- Holds open the corners of the upright cooling ducts at the front and back of a transformer coil. Three ducts lie one outside another, with one piece in each corner of each.
- Datum: the coil's centreline. Every duct is 9.53 deep at its middle, fixed by other spacers.
- Under the first duct, the corner is a round of 14.8 radius, centred 40.5 out from the centreline.
- Layers wound tight over the ducts are 10, then 12.5, then 11 thick.
- The finished coil's sides stand 89 out at mid-depth. They should curve in by 5 to 10 toward the corners: flat sides bend in a short circuit, and a strong taper wastes duct width.
- Blocks press on the coil's ends, which are 276 apart; they must not bear on this part.
- About 190 °C, under winding tension, then varnished.
- 72,000 a year.

A layer pulled tight over this piece bends round it, so it has to be round. Pultruded glass rod takes the heat and the pressure, and at 72,000 a year a plain saw cut is all the work I want.

The diameter sets the coil's shape. A rod of 9.53, as thick as the duct, would sit straight above the corner below. All three would stay 40.5 out, and the coil's corner would reach only 56 against 89 at the side.

A thicker rod must sit further out to keep its top level with the duct. At 11.11 (7/16 in) the steps are 7.9, 8.0 and 8.5, which puts the last rod 64.9 out. With its radius and the 11 mm layer, the corner comes to 81.4, so the side curves in by 7.6, and the ducts widen outward.

The length is 274: 1 short at each end, clear of the blocks.

The part in build123d (millimetres):

```python
"""Corner stick. Taped onto each corner of the layer below, over the stick that carries that one. Origin: the middle of its lower end, not the coil's centreline."""

from build123d import *

WINDOW_H = 332
YOKE_GAP = 2  # over the upper blocks: the yoke seats on the legs, and the tie rods draw the clamps down to the coils
BLOCK_H = 27
COIL_H = WINDOW_H - YOKE_GAP - 2 * BLOCK_H
BARRIER_INSET = 1  # at each end: the blocks bear on the collars that end the windings, not on the corner sticks or on the thin barrier between the windings, which is as long
BARRIER_H = COIL_H - 2 * BARRIER_INSET
CORNER_STICK_D = 11.11
UP = (Align.CENTER, Align.CENTER, Align.MIN)
d = CORNER_STICK_D

with BuildPart() as stick:
    Cylinder(d / 2, BARRIER_H, align=UP)

result = stick.part
```
